- Holds a range scanner level on a walker's leaning post, so that it sees the user's shins.
- Datum: centre of the scanner's underside; x runs to the rear, where the user is, and y to the walker's right.
- Scanner: 50 x 50 mm body, 41 mm high, with a round head on top, 44 mm in diameter at its foot and 42 mm near its top; 70 mm high in all, 160 g. Two M3 threads underneath at (20, 20) and (-20, -20). It scans 240 degrees to the rear and sides, 46 to 63 mm above its underside.
- Post: its flat rear face leans 8 degrees to the rear toward the top. Two M4 threads, 20 mm apart across, lie 26 mm ahead of the datum and 88 mm above it.
- A knock of 50 N down on the scanner must not bend it.
- Indoors. Two a year.

One bend is enough. The back leg lies on the post, and the shelf is folded to 82 degrees from it, which cancels the 8-degree lean and sets the scanner level.

It is 3 mm 5052 sheet, which folds well, 52 mm wide to match the scanner. The leg rises 97 mm above the shelf on the side away from the user, so nothing crosses the scan. The post's screws sit above the scanner's top, where a driver reaches them from the rear with the scanner in place.

The leg leans in over the shelf, so the bend is set 37 mm ahead of the scanner's centre. That keeps more than 4 mm between leg and scanner all the way up.

A 50 N knock bends the shelf most at the scanner's rear edge, 37 + 25 = 62 mm from the bend: 50 × 62 = 3,100 N·mm at the fold. On 78 mm³ that is 40 MPa, and 5052 in the H32 temper yields only at about 160 MPa or more.

The model, in CadQuery:

```python
"""Scanner bracket. Screwed to the post, it holds the scanner level."""

from math import cos, radians, sin, tan
import cadquery as cq

LEAN = 8  # the post leans to the rear toward the top
BASE_X, BASE_Z = -451, 195  # foot of the post
SIDES = (-1, 1)  # left, right
POST_DEEP = 50
SCANNER_X, SCANNER_Z, SCANNER_HOLES, SCANNER_SCREW_W, BRACKET_T, BRACKET_HOLES = -367, 340, 40, 239, 3, 20
CLEAR = {3: 3.4, 4: 4.5, 5: 5.5, 6: 6.6, 8: 9}
TO_REAR = cq.Location((0, 0, 0), (0, 1, 0), 90)
BASE = cq.Location((BASE_X, 0, BASE_Z), (0, 1, 0), LEAN)


def at(place, x=0, y=0, z=0):
    """The point x, y, z of a place, in the frame that holds it."""
    return (place * cq.Location((x, y, z))).toTuple()[0]


SCANNER_SCREWS = [(k * SCANNER_HOLES / 2, k * SCANNER_HOLES / 2) for k in SIDES]

SCANNER = cq.Location((SCANNER_X, 0, SCANNER_Z))

seen, back, shelf = SCANNER.inverse * BASE, (POST_DEEP + BRACKET_T) / 2, -BRACKET_T / 2
top_x, _, top_z = at(seen, back, 0, SCANNER_SCREW_W + 9)

# the middle line of the sheet bends at bend_x, shelf; its two faces lie half a thickness to each side
bend_x = top_x - (top_z - shelf) * tan(radians(LEAN))
miter = BRACKET_T / 2 / tan(radians((90 - LEAN) / 2))
dx, dz = BRACKET_T / 2 * cos(radians(LEAN)), BRACKET_T / 2 * sin(radians(LEAN))
inner, outer = (bend_x + miter, 0), (bend_x - miter, -BRACKET_T)

# bent to an inner radius of one thickness
bracket = (
    cq.Workplane("XZ")
    .polyline([(top_x + dx, top_z - dz), inner, (26, 0), (26, -BRACKET_T), outer, (top_x - dx, top_z + dz)])
    .close()
    .extrude(26, both=True)
    .edges(cq.selectors.NearestToPointSelector((inner[0], 0, inner[1])))
    .fillet(BRACKET_T)
    .edges(cq.selectors.NearestToPointSelector((outer[0], 0, outer[1])))
    .fillet(2 * BRACKET_T)
)

post_screws = (
    cq.Workplane(cq.Plane(seen * cq.Location((back, 0, SCANNER_SCREW_W)) * TO_REAR))
    .pushPoints([(0, k * BRACKET_HOLES / 2) for k in SIDES])
    .circle(CLEAR[4] / 2)
    .extrude(BRACKET_T, both=True)
)
scanner_screws = (
    cq.Workplane("XY")
    .pushPoints(SCANNER_SCREWS)
    .circle(CLEAR[3] / 2)
    .extrude(1.5 * BRACKET_T, both=True)
)

result = bracket.cut(post_screws).cut(scanner_screws)
```
